- Carrier in a vacuum gate valve: links move it along a 144 × 28.6 mm pocket, and its balls spread a gate and a counterplate.
- Datum: port axis when shut, pocket mid-plane; mm.
- Gate and counterplate, drawn together: inner faces 5.3 in front, 8.1 behind.
- Balls: 24 pairs, 8 diameter, on a 96 circle; 26 equal places, top and bottom empty.
- T-shaped slider, 13.2 thick: head 32 wide, +30 to −17; leg 11 wide, to −60. It drops 6.5, then hangs by its shoulders. A leaf spring 32 high crosses its head.
- Two links, 14 wide, 6.4 apart, on a Ø8 pin at +67; near upright when shut, 20° above level when open.
- Rollers: Ø6 axles at ±64.2, heights −28 and +58.
- Runners: Ø6 stubs from ±59 inward, 10 long, mid-plane, heights −50 and +36.
- Jammed: 5.8 kN at the pin.
- 1e-9 mbar, 150 °C, ungreased.
- 800 yearly.

Drawn together, gate and counterplate leave 5.3 + 8.1 = 13.4 mm. This plate is 13.3 mm thick, so they still press on the balls and not on it. It is 304, laser cut, then faced and milled, with its seats reamed.

The balls sit in 8.1 mm holes. The window for slider and spring has 16 mm corners; a square upper corner would come within 0.7 mm of a ball hole. Below it, an 11.1 mm slot guides the slider's leg, and the window's lower edge lifts the shoulders after 6.5 mm.

At the top the plate is milled down to a 6 mm lug, which fits between the links. In a jam the 3.5 mm on either side of the pin see 5,800/(2 × 3.5 × 6) = 138 MPa, under 304's yield of about 205.

Ears 141 mm across carry the roller axles. The stub holes are 14 mm deep, with a 3 mm vent behind each stub, because trapped air would bleed into the vacuum.

The part in CadQuery (millimetres):

```python
"""Guide plate, y up and z to the front; z = 0 is the plate's own middle, 1.4 behind the pocket's mid-plane."""

from math import cos, radians, sin
import cadquery as cq

ROLLER = (6, 15, 5)
PIN_D = 6
LINK_PIN_D = 8
RUNNING_PLAY = 0.3
BODY_W = 150
WALL = 3
POCKET_W = BODY_W - 2 * WALL
GUIDE_W, GUIDE_TOP, GUIDE_BOTTOM, EARS_W, EAR_H = 118, 65, -58, 141, 14
LUG_UP, LUG_T, RELIEF_L, RELIEF_W = 67, 6, 52, 16
WINDOW_W, WINDOW_R = 64, 16
GATE_Y = 7
GATE_LIFT, COUNTER_LIFT, OVERRUN = 1.7, 0.9, 6.5
BALL_D, BALL_CIRCLE, BALL_PLACES = 8, 96, 26  # ball on ball 3.3 GPa when shut, 3.9 with an atmosphere against the gate
LAND = 1.2
SLIDER_W = 11
SLIDER_FOOT = -60
TEE_BOTTOM = -17
TEE_TOP = 30
ROLLER_UPS = (-28, 58)
RUNNER_UPS = (-50, 36)
STUB_L = 10
BALL_HOLE = BALL_D + 0.1
STUB_DEEP = STUB_L + 4
COUNTER_Y = 2 * BALL_D - GATE_Y
GUIDE_T = 2 * BALL_D - GATE_LIFT - COUNTER_LIFT - 0.1  # drawn together, the plates still press on the balls
GUIDE_Y = (COUNTER_Y - COUNTER_LIFT - GATE_Y + GATE_LIFT) / 2
ROLLERS = [(side * ((POCKET_W - ROLLER[1]) / 2 - RUNNING_PLAY), up) for side in (-1, 1) for up in ROLLER_UPS]  # on the narrow walls
RUNNERS = [(side, up) for side in (-1, 1) for up in RUNNER_UPS]  # on the broad walls
EYE_R = 7
VENT_D = 3


def polar(r, angle):
    return r * cos(radians(angle)), r * sin(radians(angle))


def circle_of(d, count, start=0):
    return [polar(d / 2, start + 360 * k / count) for k in range(count)]


BALLS = [(x, up) for x, up in circle_of(BALL_CIRCLE, BALL_PLACES, 90) if abs(x) > SLIDER_W / 2]
STUB_VENTS = [(side * (GUIDE_W / 2 - STUB_L - VENT_D / 2), up) for side, up in RUNNERS]


def slider_window():
    """Room for the leaf spring and the slider, whose leg runs in the slot below; its lower edge picks the slider up."""
    height = TEE_TOP - TEE_BOTTOM + OVERRUN + LAND
    slot_l = 3 - SLIDER_FOOT
    slot = cq.Workplane(origin=(0, -slot_l / 2, 0)).box(SLIDER_W + 0.1, slot_l, 2 * GUIDE_T)
    return (
        cq.Workplane(origin=(0, TEE_TOP + LAND - height / 2, 0))
        .box(WINDOW_W, height, 2 * GUIDE_T)
        .edges("|Z")
        .fillet(WINDOW_R)
        .union(slot)
        .edges("|Z")
        .filter(lambda e: abs(e.Center().x) < SLIDER_W)
        .fillet(4.5)
    )


def guide_blank():
    """The guide plate with its lug and the rollers' ears."""
    ears = (
        cq.Workplane()
        .pushPoints([(0, up) for up in ROLLER_UPS])
        .box(EARS_W, EAR_H, GUIDE_T)
        .edges("|Z")
        .fillet(4)
    )
    lug = cq.Workplane(origin=(0, LUG_UP, -GUIDE_T / 2)).circle(EYE_R + 0.5).extrude(GUIDE_T)
    return (
        cq.Workplane(origin=(0, (GUIDE_TOP + GUIDE_BOTTOM) / 2, 0))
        .box(GUIDE_W, GUIDE_TOP - GUIDE_BOTTOM, GUIDE_T)
        .edges("|Z")
        .fillet(2)
        .union(ears)
        .union(lug)
    )


plate = guide_blank().cut(slider_window())

for side in (-1, 1):  # room for the links
    relief = (
        cq.Workplane(origin=(0, LUG_UP, GUIDE_Y + side * LUG_T / 2))
        .slot2D(RELIEF_L, RELIEF_W)
        .extrude(side * GUIDE_T)
    )
    plate = plate.cut(relief)

plate = (
    plate.copyWorkplane(cq.Workplane(origin=(0, 0, GUIDE_T / 2)))
    .pushPoints([(0, LUG_UP)])
    .hole(LINK_PIN_D)
    .pushPoints(ROLLERS)
    .hole(PIN_D)
    .pushPoints(BALLS)
    .hole(BALL_HOLE)
)

for side in (-1, 1):
    stubs = (
        cq.Workplane("YZ", origin=(side * GUIDE_W / 2, 0, GUIDE_Y))
        .pushPoints([(up, 0) for up in RUNNER_UPS])
        .circle(PIN_D / 2)
        .extrude(-side * STUB_DEEP)
    )
    plate = plate.cut(stubs)

result = (
    plate.copyWorkplane(cq.Workplane(origin=(0, 0, GUIDE_T / 2)))
    .pushPoints(STUB_VENTS)
    .hole(VENT_D)
)
```
